Main body of an 80 mm servo motor; 100,000 a year. Datum: mounting face z = 0, z rearward on the shaft axis, leads at +y. Stay within 80 square.

- Machine: 70 mm bore, pilot 3 high; four M5 screws on a 90 circle, on the diagonals, driven from behind.
- Oil seal 30 × 5, fitted from the front.
- Bearing 42 × 12 at z 4–16, held both ways; DIN 472 ring behind.
- Stator 75.1 × 37.8 from z 21; insulated end turns, 48.8 to 72 across, reach z 10.7. A 2 mm pin at x −7, z 58 sets its angle.
- Rotor 48 across, turning, from z 20.
- Rear plate at z 74.5: 75 spigot, four M4 screws at (22, 35) and quarter turns.
- Lead side: wires pass at x 1, z 68.8; M2 cover screws at x −15 and 11, z 59.5 and 71.5; M3 earth at x −9.2, z 65.7.
- Opposite side: a 4 mm leak-test port at x 0, z 8.7, closed after the test by an 8 mm patch.

Loads: 8.4 N m, 573 N radial and 330 N forward at the bearing, 83 W of heat.

One part has to centre the machine, the front bearing and the stator, and pass heat to the flange. I die-cast it in A380 and turn the seats from both ends.

The outside is a cross of two rectangles, 80 × 53. Its open corners let a tool reach the M5 screws over an 8 mm flange. Draft of 0.5° lets the body leave the die.

The 75.0 bore shrinks onto the 75.1 stator. About 0.04 of that 0.1 is left at 105 °C, so the stator is bonded too.

The bearing's boss runs to z 19.3, inside the end turns. This leaves 1.45 mm of metal behind the retaining ring's groove, or 0.95 at the bore's chamfered edge, without lengthening the motor. Round the boss is a cored well with six 2.5 mm ribs that stop at z 10, clear of the end turns' insulation. Eight pockets in the mounting face core out the thick roots of the lobes.

The wire window is a 10 × 5 slot. It and the lead-side screw and pin holes share one drilling direction, square to the drafted flat.

The model, in build123d:

```python
"""Housing."""

from math import cos, radians, sin, tan
from build123d import *

FLANGE, FLANGE_T, FLANGE_R, EAR_FILLET = 80, 8, 4.5, 1
PILOT_D, PILOT_H = 70, 3
MOUNT_PCD, MOUNT_D = 90, 6
LEAD_IN = 0.5
EDGE_BREAK = 0.25
HOUSING_L, BODY_DRAFT = 74.5, 0.5
FLAT_W, LOBE_R, CHANNEL_R = 53, 3, 6.5
LOBE_SCREW = (22, 35)
PORT_Z = 8.7
PORT_D = 4
BORE_D = 75
FRONT_BEARING, FRONT_BEARING_Z, FRONT_SEAT_D = (20, 42, 12), 4, 41.97  # 6004 C3: bore, outside, width; seat P7
SEAL_D = 30
SEAL_SEAT_L = 5.3
THROAT_D = 29
RELIEF_D = 37
RELIEF = 0.5
BORE_GROOVE_D = 44.5
BORE_GROOVE_W = 1.85
BOSS_D, BOSS_END = 47.4, 19.3
WELL_D, WELL_FLOOR, WELL_DRAFT = 73, 3, 2.5
RIBS, RIB_W, RIB_END = 6, 2.5, 10
PLATE_THREAD_L, SIDE_HOLE_L = 11.5, 6
POCKET_AT, POCKET_D, POCKET_DEPTH = (22.5, 34.3), 5, 5
STATOR_PIN = (2, 4)
STATOR_PIN_AT = (-5, 5.4)
STACK_Z = 21
COVER_X = -2
COVER_Z = 63.5
COVER_SCREW_X, COVER_SCREW_Y = 13, (-8, 4)
WINDOW, WINDOW_AT, EARTH_AT = (10, 5), (3, -5.3), (-7.2, -2.2)
FRONT_BEARING_END = FRONT_BEARING_Z + FRONT_BEARING[2]
ON_BASE = (Align.CENTER, Align.CENTER, Align.MIN)
HANGING = (Align.CENTER, Align.CENTER, Align.MAX)


def turned(point, angle):
    c, s = cos(radians(angle)), sin(radians(angle))
    return point[0] * c - point[1] * s, point[0] * s + point[1] * c


def flat_plane(x, z, side=1):
    """The housing's drafted flat at x, z: the leads' side, or the opposite one."""
    draft = radians(BODY_DRAFT)
    return Plane((x, side * (FLANGE / 2 - z * tan(draft)), z), x_dir=(side, 0, 0), z_dir=(0, side * cos(draft), sin(draft)))


QUARTERS = (0, 90, 180, 270)
PLATE_SCREWS = [turned(LOBE_SCREW, a) for a in QUARTERS]
COVER_SCREWS = [(side * COVER_SCREW_X, y) for y in COVER_SCREW_Y for side in (-1, 1)]
COVER_PLANE, PORT_PLANE = flat_plane(COVER_X, COVER_Z), flat_plane(0, PORT_Z, -1)


def drafted(sketch, z0, z1, angle):
    """The sketch at height z0, extruded to z1 and narrowing by the draft angle."""
    base, prisms = Plane((0, 0, z0), z_dir=(0, 0, z1 - z0)), []
    for face in sketch.faces():
        with BuildPart() as prism:
            extrude(face.moved(Location(base.origin)), abs(z1 - z0), dir=base.z_dir)
            draft(prism.faces().filter_by(Plane.XY, reverse=True), base, angle)
        prisms.append(prism.solid())
    return prisms


def revolved(points):
    """A profile of (diameter, z) points, revolved about Z."""
    with BuildPart() as body:
        with BuildSketch(Plane.XZ):
            Polygon(*[(d / 2, z) for d, z in points], align=None)
        revolve(axis=Axis.Z)
    return body.part


def circles(places, d):
    with BuildSketch() as sketch:
        with Locations(*places):
            Circle(d / 2)
    return sketch.sketch


def rounded(width, height, radius, at=(0, 0)):
    with BuildSketch() as sketch:
        with Locations(at):
            RectangleRounded(width, height, radius)
    return sketch.sketch


def sharp_corners(sketch):
    """The vertices at which an outline is not tangent."""
    def ways(vertex):
        return [edge % t for edge in sketch.edges() for t in (0, 1) if (edge @ t - Vector(vertex)).length < 1e-4]
    return [v for v in sketch.vertices() if abs(ways(v)[0].dot(ways(v)[1])) < 0.99]


def tapped(size, length, drill, depth):
    """A blind tapped hole from z = 0 down, with the drill's point."""
    return revolved([(0, 0), (size, 0), (size, -length), (drill, -length), (drill, -depth), (0, -depth - drill / 2 * tan(radians(20)))])


def body_outline(inset=0.0):
    with BuildSketch() as sketch:
        Rectangle(FLANGE - 2 * inset, FLAT_W - 2 * inset)
        Rectangle(FLAT_W - 2 * inset, FLANGE - 2 * inset)
        fillet(sketch.vertices().sort_by_distance((0, 0, 0))[:4], CHANNEL_R + inset)
        fillet(sharp_corners(sketch), max(LOBE_R - inset, 1))
    return sketch.sketch


def spokes(inner_d, outer_d, start):
    with BuildSketch() as sketch:
        with PolarLocations((inner_d + outer_d) / 4, RIBS, start):
            Rectangle((outer_d - inner_d) / 2, RIB_W)
    return sketch.sketch


def housing_skin():
    with BuildPart() as skin:
        add(drafted(body_outline(), 0, HOUSING_L, BODY_DRAFT))
        Box(FLANGE + 10, FLANGE + 10, FLANGE_T, align=ON_BASE)
        ear_face = skin.faces().filter_by(Plane.XY).sort_by(Axis.Z)[1]
        fillet(ear_face.inner_wires()[0].edges(), EAR_FILLET)
        add(drafted(rounded(FLANGE, FLANGE, FLANGE_R), 0, HOUSING_L, BODY_DRAFT), mode=Mode.INTERSECT)
    return skin.part


def winding_well():
    """The cored, ribbed room round the front bearing's boss."""
    slope = 2 * tan(radians(WELL_DRAFT))
    with BuildPart() as well:
        add(revolved([(0, BOSS_END), (BOSS_D, BOSS_END), (BOSS_D + slope * (BOSS_END - WELL_FLOOR), WELL_FLOOR),
                      (WELL_D - slope * (STACK_Z - WELL_FLOOR), WELL_FLOOR), (WELL_D, STACK_Z), (0, STACK_Z)]))
        fillet(well.edges().group_by(Axis.Z)[0], 1.5)
        add(drafted(spokes(BOSS_D - 2, WELL_D + 2, 0), WELL_FLOOR, RIB_END, 3), mode=Mode.SUBTRACT)
    return well.part


def flange_pockets(stock=0.0):
    """Eight pockets in the mounting face that core out the lobes' roots."""
    places = [turned((side * POCKET_AT[0], POCKET_AT[1]), a) for a in QUARTERS for side in (-1, 1)]
    return drafted(circles(places, POCKET_D + 2 * stock * tan(radians(5))), -stock, POCKET_DEPTH, 5)


SEAL_SEAT = [(SEAL_D + 2 * LEAD_IN, -PILOT_H), (SEAL_D, LEAD_IN - PILOT_H), (SEAL_D, SEAL_SEAT_L - PILOT_H), (THROAT_D, SEAL_SEAT_L - PILOT_H),
             (THROAT_D, FRONT_BEARING_Z - RELIEF)]
FRONT_SEAT = [(FRONT_SEAT_D + 2 * LEAD_IN, BOSS_END), (FRONT_SEAT_D, BOSS_END - LEAD_IN), (FRONT_SEAT_D, FRONT_BEARING_Z),
              (RELIEF_D, FRONT_BEARING_Z), (RELIEF_D - 2 * RELIEF, FRONT_BEARING_Z - RELIEF)]
STATOR_SEAT = [(BORE_D + LEAD_IN, HOUSING_L), (BORE_D, HOUSING_L - LEAD_IN), (BORE_D, STACK_Z)]

with BuildPart() as housing:
    add(housing_skin())
    chamfer(housing.faces().sort_by(Axis.Z)[0].edges(), EDGE_BREAK)
    Cylinder(PILOT_D / 2, PILOT_H, align=HANGING)
    chamfer(housing.edges().group_by(Axis.Z)[0], LEAD_IN)
    add([winding_well(), *flange_pockets()], mode=Mode.SUBTRACT)
    add(revolved([(0, HOUSING_L), *STATOR_SEAT, (0, STACK_Z)]), mode=Mode.SUBTRACT)
    add(revolved([(0, -PILOT_H), *SEAL_SEAT, *FRONT_SEAT[::-1], (0, BOSS_END)]), mode=Mode.SUBTRACT)
    with Locations((0, 0, FRONT_BEARING_END)):
        Cylinder(BORE_GROOVE_D / 2, BORE_GROOVE_W, align=ON_BASE, mode=Mode.SUBTRACT)
    with PolarLocations(MOUNT_PCD / 2, 4, 45):
        Hole(MOUNT_D / 2, FLANGE_T)
        mouth = MOUNT_D / 2 + EDGE_BREAK
        Cone(mouth, 0, mouth, align=ON_BASE, mode=Mode.SUBTRACT)
    with Locations(*[(x, y, HOUSING_L) for x, y in PLATE_SCREWS]):
        add(tapped(4, PLATE_THREAD_L, 3.3, PLATE_THREAD_L + 2), mode=Mode.SUBTRACT)
    with BuildSketch(COVER_PLANE):  # wire window, cover screws, earth screw and stator pin
        with Locations(WINDOW_AT):
            SlotOverall(*WINDOW)
        add(circles(COVER_SCREWS, 2))
        add(circles([EARTH_AT], 3))
        add(circles([STATOR_PIN_AT], STATOR_PIN[0]))
    extrude(amount=-SIDE_HOLE_L, mode=Mode.SUBTRACT)
    with Locations(PORT_PLANE):  # leak-test port
        Hole(PORT_D / 2, SIDE_HOLE_L)

result = housing.part
```
